- Covers the satellite antenna on a drone's nose against rain and knocks, without weakening signals from any part of the sky.
- Datum: the floor that the antenna stands on.
- Antenna: a base 23 mm across and 4 mm high, then a helix about 20 mm across, up to 27 mm. The cap must not touch it.
- The cap is bonded into a round recess, 31.4 mm across and 2 mm deep, in a plastic holder.
- Height available: 49 mm.
- Outdoors, 0 to 35 °C.
- Quantity: 5,000 a year.

The signal rules out metal and carbon, so the cap is unfilled PC-ABS, which is also tough in the cold. A uniform wall of 1.2 mm treats all directions alike.

The inside is 25.6 mm across at the foot, which leaves 1.2 mm or more round the antenna's base, and 29.8 mm high, 2.8 mm above the helix. Outside, that makes 28 mm at the foot, 26.4 mm at the top and 31 mm of height. The taper is 1.5° of draft, which lets such a deep cup leave its core. The top edge is rounded to 2 mm, so that there is no sharp corner to chip.

A flange 31 mm across and 1.3 mm thick sits in the holder's recess with 0.2 mm of play all round and gives the adhesive a flat ring to hold. One side of the flange has a flat 0.5 mm deep. The mould's gate is there, so its stub stays clear of the recess, and the holder hides it.

The part in CadQuery (millimetres):

```python
"""Antenna cap."""

import math
import cadquery as cq

WALL = 1.3
DRAFT = 1
CAP_D = 26.4
CAP_EDGE = 2
CAP_FLANGE_D = 31
CAP_H = 31
CAP_WALL = 1.2
CAP_DRAFT = 1.5
CAP_FLAT_X = CAP_FLANGE_D / 2 - 0.5  # a flat on the flange keeps the gate's stub off the holder


def lean(height, angle=DRAFT):
    """How far a wall with that draft leans over that height."""
    return height * math.tan(math.radians(angle))


def peg(d, z0, z1, angle=DRAFT):
    """A round boss or core pin, d across at z0, that narrows toward z1 by its draft."""
    height = abs(z1 - z0)
    cone = cq.Solid.makeCone(
        d / 2, d / 2 - lean(height, angle), height, cq.Vector(0, 0, z0), cq.Vector(0, 0, z1 - z0)
    )
    return cq.Workplane(obj=cone)


def cap_body(wall=0.0):
    body = (
        peg(CAP_D + 2 * lean(CAP_H, CAP_DRAFT) - 2 * wall, 0, CAP_H - wall, CAP_DRAFT)
        .edges(">Z")
        .fillet(CAP_EDGE - wall)
    )
    if not wall:
        flat = (
            cq.Workplane("XY")
            .box(CAP_FLANGE_D, 2 * CAP_FLANGE_D, WALL, centered=(False, True, False))
            .translate((CAP_FLAT_X, 0, 0))
        )
        flange = cq.Workplane("XY").circle(CAP_FLANGE_D / 2).extrude(WALL).cut(flat)
        body = body.union(flange)
    return body


cap = cap_body().cut(cap_body(CAP_WALL))

result = cap
```
